This plate hangs under a coil car's deck and carries two axle ends and the travel drive. Datum: car's middle, deck's underside. The deck ends at 635.
- Inner face at 160; four webs meet it.
- Axle bearings 100 × 31, 510 either way, 103 down, from 160 to 191. Caps, 140 across, bear at 188: four M6 on 120. Load 33 kN each at the cylinder's full push, up to 44 off centre.
- Worm gearbox inside, 635.3 toward the motor, 89.8 down: face at 162, pad 133, spigot 95 × 3, M8 on 115. Use the five away from the axle.
- Same axis: bearing 80 × 18, outer face at 190. The pinion, 78 across, passes through its bore.
- Outside: pinion guard, two M6, 24 behind the pinion and 59 either side of the line to the axle; hose bracket, two M10, 150 down, 30 and 110 toward the motor; grease pipes, 16 across, 360 either way, 95 down.

Twelve a year.

A 30 mm S355 plate can hold the bearings directly, with no welded bosses. It is plasma-cut and welded into the frame. The seats are bored after stress relief, the axle bores in line with those opposite.

Under the caps it is faced back to 28, which puts them at 188 wherever welding left the plate within its 2 mm of stock.

It is 180 high. With the coil centred, a wheel's 33 kN at 510 from the middle gives 33,000 × 510/(30 × 180²/6) = 104 MPa, before the notches at the hose bracket's threads.

The plate runs 80 past the deck, because the gearbox's faced seat, 138 across, reaches 704 from the middle. The pinion's bearing sits in an 80 bore on the same axis, cut in the same setting so that gearbox and bearing line up. The pinion passes it with 1 mm all round, so the drive goes in from inside as a unit.

CAD program (FreeCAD, mm):

```python
"""Far side plate. It carries the gearbox on its inner face and the pinion's guard and the hoses' bracket on its outer one.
x runs from the car's middle toward the motor, y down from the deck's underside, z outward from the inner face, which is 160 from the car's middle.
The heights named _Z and DECK_TOP are those of the car upside down, so DECK_TOP is the deck's underside."""

from math import cos, radians, sin
import FreeCAD as App
import Part
from FreeCAD import Vector

G38_D = 16.66
G38_PITCH = 1.337
PITCH = {4: 0.7, 6: 1, 8: 1.25, 10: 1.5, 12: 1.75, 16: 2, 24: 3, G38_D: G38_PITCH}
CORE = {4: 3.3, 6: 5, 8: 6.8, 10: 8.5, 12: 10.2, 16: 14, 24: 21, G38_D: 15.25}  # core holes
CLEAR = {4: 4.5, 6: 6.6, 8: 9, 10: 11, 16: 17.5, 24: 26}  # ISO 273, medium
LEAD_IN = 1  # chamfer at the mouth of a seat
COLUMN_X = 360
DECK_L = 1270
DECK_TOP = 620
SIDE_L, SIDE_H, SIDE_T, SIDE_CORNER = 1350, 180, 30, 30
SIDE_IN = 160
NIPPLE_Z = 715
EXTENSION_HOLE_D = 18
AXLE_X = 510
AXLE_Z = 723
BEARING_D = 100
CAP_PCD = 120
CAP_SCREWS = 4
CAP_SCREW = 6
CAP_SEAT_D, CAP_Y = 142, 188  # the caps' seats are faced in the welded frame, measured from its middle
SIDE_TAP_DEPTH, CAP_TAP_DEPTH = 13, 15
MODULE = 3
GEAR_TEETH = 60
PINION_TEETH = 24
SINK_D, SINK_H = 15, 8.6  # DIN 974 counterbore for M8
GEAR_CENTRES, GEAR_SLANT = MODULE * (GEAR_TEETH + PINION_TEETH) / 2, 6
PINION_X, PINION_Z = -AXLE_X - GEAR_CENTRES * cos(radians(GEAR_SLANT)), AXLE_Z - GEAR_CENTRES * sin(radians(GEAR_SLANT))
PINION_BEARING = (40, 80, 18)
GUARD_SCREW = 6
GUARD_SCREW_AT = 59
GUARD_SCREW_BACK = 24
BOX_SPIGOT_D = 95
BOX_PCD = 115
BOX_SCREW = 8
BOX_TAPS = 8
BOX_SCREWS = 5  # in those of its eight holes that the wheel leaves free
BOX_SEAT_D, BOX_SEAT_DEPTH = 138, 2  # the gearbox's seat is faced in the welded frame, measured from its middle like the caps' seats
BOX_RECESS = BOX_SEAT_DEPTH + 3.5  # floor of the recess for its spigot
ANCHOR_SCREW = 10
ANCHOR_TAP_DEPTH = 20
ANGLE_X = -70
ANGLE_SCREWS_APART = 80
ANGLE_SCREW_Z = 770
UP = Vector(0, 0, 1)
DOWN = Vector(0, 0, -1)


def circle_of(pcd, count, start=0):
    """Places on a bolt circle."""
    turns = [radians(start + k * 360 / count) for k in range(count)]
    return [Vector(pcd / 2 * cos(a), pcd / 2 * sin(a), 0) for a in turns]


def drilled(d, depth):
    """A blind hole, from z = 0 down, with the drill's point."""
    bore = Part.makeCylinder(d / 2, depth, Vector(0, 0, 0), DOWN)
    point = Part.makeCone(d / 2, 0, 0.3 * d, Vector(0, 0, -depth), DOWN)
    return bore.fuse(point).removeSplitter()


def core_depth(d, depth):
    return depth + 3 * PITCH[d]


def blind_tap(d, depth):
    """A blind tapped hole, from z = 0 down, with the core drill's run-out and point."""
    core = drilled(CORE[d], core_depth(d, depth))
    return core.fuse(Part.makeCylinder(d / 2, depth, Vector(0, 0, 0), DOWN)).removeSplitter()


CAP_HOLES = circle_of(CAP_PCD, CAP_SCREWS, 45)
BOX_HOLES = circle_of(BOX_PCD, BOX_TAPS, -90)[:BOX_SCREWS]  # as on the far side plate: x points away from the axle
GUARD_HOLES = [App.Rotation(UP, -GEAR_SLANT).multVec(Vector(GUARD_SCREW_BACK, side * GUARD_SCREW_AT, 0)) for side in (-1, 1)]
ANGLE_HOLES = [(ANGLE_X + side * ANGLE_SCREWS_APART / 2, ANGLE_SCREW_Z) for side in (-1, 1)]


def side_blank(hand):
    """Outer face up; hand is the way along x in which the motor's end lies."""
    start, end = -hand * DECK_L / 2, hand * (SIDE_L - DECK_L / 2)
    corner = hand * SIDE_CORNER
    outline = Part.makePolygon([
        Vector(start, 0, 0),
        Vector(end - corner, 0, 0),  # the corners that stand free
        Vector(end, SIDE_CORNER, 0),
        Vector(end, SIDE_H - SIDE_CORNER, 0),
        Vector(end - corner, SIDE_H, 0),
        Vector(start + corner, SIDE_H, 0),
        Vector(start, SIDE_H - SIDE_CORNER, 0),
        Vector(start, 0, 0),
    ])
    return Part.Face(outline).extrude(Vector(0, 0, SIDE_T))


def side_plate(hand):
    """A side plate with its two bearing seats, which are bored through."""
    plate, tap = side_blank(hand), blind_tap(CAP_SCREW, CAP_TAP_DEPTH)
    for x in (-AXLE_X, AXLE_X):
        seat = Vector(x, AXLE_Z - DECK_TOP, CAP_Y - SIDE_IN)
        plate = plate.cut(Part.makeCylinder(CAP_SEAT_D / 2, SIDE_T, seat, UP))
        plate = plate.cut(Part.makeCylinder(BEARING_D / 2, SIDE_T, Vector(seat.x, seat.y, 0), UP))  # housing seat 22211, H7
        plate = plate.cut(Part.makeCone(BEARING_D / 2 + LEAD_IN, BEARING_D / 2, LEAD_IN, seat, DOWN))
        for place in CAP_HOLES:
            plate = plate.cut(tap.translated(seat + place))
    return plate


plate = side_plate(1)
tap, anchor_tap = blind_tap(GUARD_SCREW, SIDE_TAP_DEPTH), blind_tap(ANCHOR_SCREW, ANCHOR_TAP_DEPTH)

for x in (-COLUMN_X, COLUMN_X):
    plate = plate.cut(Part.makeCylinder(EXTENSION_HOLE_D / 2, SIDE_T, Vector(x, NIPPLE_Z - DECK_TOP, 0)))
for x, z in ANGLE_HOLES:
    plate = plate.cut(anchor_tap.translated(Vector(-x, z - DECK_TOP, SIDE_T)))

pinion = Vector(-PINION_X, PINION_Z - DECK_TOP, 0)
outer = pinion + Vector(0, 0, SIDE_T)
plate = plate.cut(Part.makeCylinder(BOX_SEAT_D / 2, BOX_SEAT_DEPTH, pinion))
plate = plate.cut(Part.makeCylinder(BOX_SPIGOT_D / 2, BOX_RECESS, pinion))  # worm box 075 spigot
plate = plate.cut(Part.makeCylinder(PINION_BEARING[1] / 2, SIDE_T, pinion))  # housing seat 6208, H7
plate = plate.cut(Part.makeCone(PINION_BEARING[1] / 2 + LEAD_IN, PINION_BEARING[1] / 2, LEAD_IN, pinion + Vector(0, 0, BOX_RECESS), UP))
for place in BOX_HOLES:
    plate = plate.cut(Part.makeCylinder(CLEAR[BOX_SCREW] / 2, SIDE_T, pinion + place))
    plate = plate.cut(Part.makeCylinder(SINK_D / 2, SINK_H, outer + place, DOWN))
for place in GUARD_HOLES:
    plate = plate.cut(tap.translated(outer + place))

result = plate.removeSplitter()
Part.show(result)
```
